At the elbow of an underwater arm, a 30 mm thick aluminium cheek sits on the square end of a steel shaft, and has to be kept from sliding off. The shaft's end is flush with the cheek's outer face and has an M10 thread in its centre, with 20 mm of it to be used. The cheek also holds a 16 mm stop pin, pressed into a through hole centred 50 mm from the shaft's axis; the pin ends 4.5 mm below the outer face and must never work its way out. Torque goes through the square, so only side forces remain. The arm knocks against rocks and works in sea water. There is one on each side of the elbow, two a year in all.

One disc does both jobs. It is clamped to the shaft by a single M10 × 30 screw, and bears on the cheek's outer face all round the square hole.

The stop pin's hole reaches out to 50 + 8 = 58 mm from the axis. With a radius of 62 mm the disc covers it fully, so a loosened pin can move no more than 4.5 mm before it meets the cap. A smaller cap, just large enough for the square, would leave the hole open.

The disc is 10 mm thick, which lets a 30 mm screw use the 20 mm of thread, and is stiff enough to press evenly. The outer edge has a 4 mm chamfer, so that the arm slides off rocks and hoses; the flat underside keeps its full 62 mm. An 11 mm hole passes the screw.

It is turned from 6061-T6, the same metal family as the cheek, then parted off and faced.

The part in build123d (millimetres):

```python
"""Elbow cap."""

from math import acos, sin, tan
from build123d import *

def corners(points):
    """For each corner (x, y) or (x, y, radius) of a closed outline: the point, or its arc's start, middle and end."""
    out = []
    for before, corner, after in zip(points[-1:] + points[:-1], points, points[1:] + points[:1]):
        at = Vector(corner[:2])
        if len(corner) == 2 or not corner[2]:
            out.append((at,))
            continue
        a, b = (Vector(before[:2]) - at).normalized(), (Vector(after[:2]) - at).normalized()
        half = acos(a.dot(b)) / 2
        leg, crown = corner[2] / tan(half), corner[2] / sin(half) - corner[2]
        out.append((at + a * leg, at + (a + b).normalized() * crown, at + b * leg))
    return out


def outline(points):
    """A face from corners (x, y) or (x, y, radius)."""
    spots, edges = corners(list(points)), []
    for here, after in zip(spots, spots[1:] + spots[:1]):
        if len(here) == 3:
            edges.append(Edge.make_three_point_arc(*here))
        if (after[0] - here[-1]).length > 1e-6:
            edges.append(Edge.make_line(here[-1], after[0]))
    face = Face(Wire(edges))
    return face if face.normal_at().Z > 0 else -face


def lathe(profile):
    """Feature: revolves a half section of (r, z) corners about Z."""
    revolve(Plane.XZ * outline(profile), Axis.Z)


ELBOW_CAP = [(5.5, 0), (62, 0), (62, 6), (58, 10), (5.5, 10)]

with BuildPart() as cap:
    lathe(ELBOW_CAP)

result = cap.part
```
